Two angular-contact bearings carry a bevel pinion in a robot's wrist. Their preload is already ground into them, and it is right only if both inner rings and both outer rings are held equally far apart. This piece parts the inner rings.

- Bearings: 7010, 50 × 80 × 16 mm, with 119 mm between their facing sides. The inner rings' side faces reach from 50 to 58 mm diameter.
- Shaft: 50 mm diameter. A nut clamps the whole stack with up to 10 kN.
- Round it stands the outer rings' spacer, 72 mm inside, which does not turn.
- About 1,340 rpm, in grease.
- 1,200 a year.

Length is the one size that matters here. Any difference from the outer rings' spacer would change the preload, so the two are ground to length together in one set-up. The nominal 119 mm counts for less than their being equal.

They must be equal with the nut tight, though. Its 10 kN shortens this sleeve, with its full section of 570 mm², by 0.01 mm, while the outer spacer carries hardly more than the preload. Left so, the inner rings would sit closer together than the outer ones and the preload would rise. After the shared pass the outer spacer is therefore ground 0.01 mm shorter, or less in proportion if the nut is set to a lower force.

The rest is a plain sleeve turned from C45 tube. Its bore is 50.2 mm, so it slides over the shaft without guiding on it and leaves the bearings to sit true. Outside it is 57 mm, just inside the rings' 58 mm faces, so it touches nothing else. To the standing spacer there are 7.5 mm of grease room.

Inside its chamfers each end bears on 400 mm², so the nut's 10 kN presses it with 25 MPa. C45 needs no hardening for that. Small chamfers keep burrs off the ground ends.

The model, in build123d:

```python
"""Inner spacer."""

from typing import NamedTuple
from build123d import *

EDGE = 0.5  # chamfer of turned edges
BEARINGS = {"6002": (15, 32, 9), "6005": (25, 47, 12), "6006": (30, 55, 13), "6010": (50, 80, 16), "7010": (50, 80, 16),
            "6805": (25, 37, 7), "6820": (100, 125, 13), "6821": (105, 130, 13), "6902": (15, 28, 7), "6904": (20, 37, 9)}
NECK_BEARINGS = (-207, -72)


def outline(corners, plane=Plane.XY):
    """A sketch through corners (x, y) or (x, y, radius)."""
    with BuildSketch(plane) as sketch:
        Polygon(*[corner[:2] for corner in corners], align=None)
        for x, y, radius in (corner for corner in corners if len(corner) == 3):
            fillet(sketch.vertices().sort_by_distance((x, y, 0))[0], radius)
    return sketch.sketch


def revolved(profile, plane=Plane.XY):
    """A profile of (radius, z) corners revolved about a plane's normal."""
    with BuildPart() as part:
        revolve(outline(profile, Plane.XZ), Axis.Z)
    return plane.location * part.part


def ring(outer, inner, z0, z1, plane=Plane.XY, at=(0, 0)):
    return plane.location * Pos(*at) * revolved([(inner / 2, z0), (outer / 2, z0), (outer / 2, z1), (inner / 2, z1)])


def cut(*solids):
    add(list(solids), mode=Mode.SUBTRACT)


class Round(NamedTuple):
    """A turned piece about z: its outside and inside as (radius, z) from the lower end up, and the grooves (z, diameter, width) of each."""
    outside: list
    inside: list = []
    grooves: list = []
    bore_grooves: list = []


def steps(z, *lands, inside=False):
    """A profile from z on through lands (diameter, z of its end), with a chamfer on each edge that stands out."""
    way, points = (1 if inside else -1), []
    for k, (d, end) in enumerate(lands):
        free = [not 0 <= n < len(lands) or way * (lands[n][0] - d) > 3.8 * EDGE for n in (k - 1, k + 1)]
        points += [(d / 2 + way * EDGE, z), (d / 2, z + EDGE)] if free[0] else [(d / 2, z)]
        points += [(d / 2, end - EDGE), (d / 2 + way * EDGE, end)] if free[1] else [(d / 2, end)]
        z = end
    return points


def bores(z, *lands):
    return steps(z, *lands, inside=True)


def sleeve(outer, inner, z0, z1):
    return Round(steps(z0, (outer, z1)), bores(z0, (inner, z1)))


SPACER_FROM = NECK_BEARINGS[0] + BEARINGS["7010"][2]
INNER_SPACER = sleeve(57, 50.2, SPACER_FROM, NECK_BEARINGS[1])
shape = INNER_SPACER

ends = [(0, shape.outside[0][1]), (0, shape.outside[-1][1])]
with BuildPart() as part:
    revolve(outline(shape.outside + (shape.inside or ends)[::-1], Plane.XZ), Axis.Z)
    for z, d, width in shape.grooves:
        cut(ring(d + 30, d, z, z + width))
    for z, d, width in shape.bore_grooves:
        cut(ring(d, 0, z, z + width))

result = part.part
```
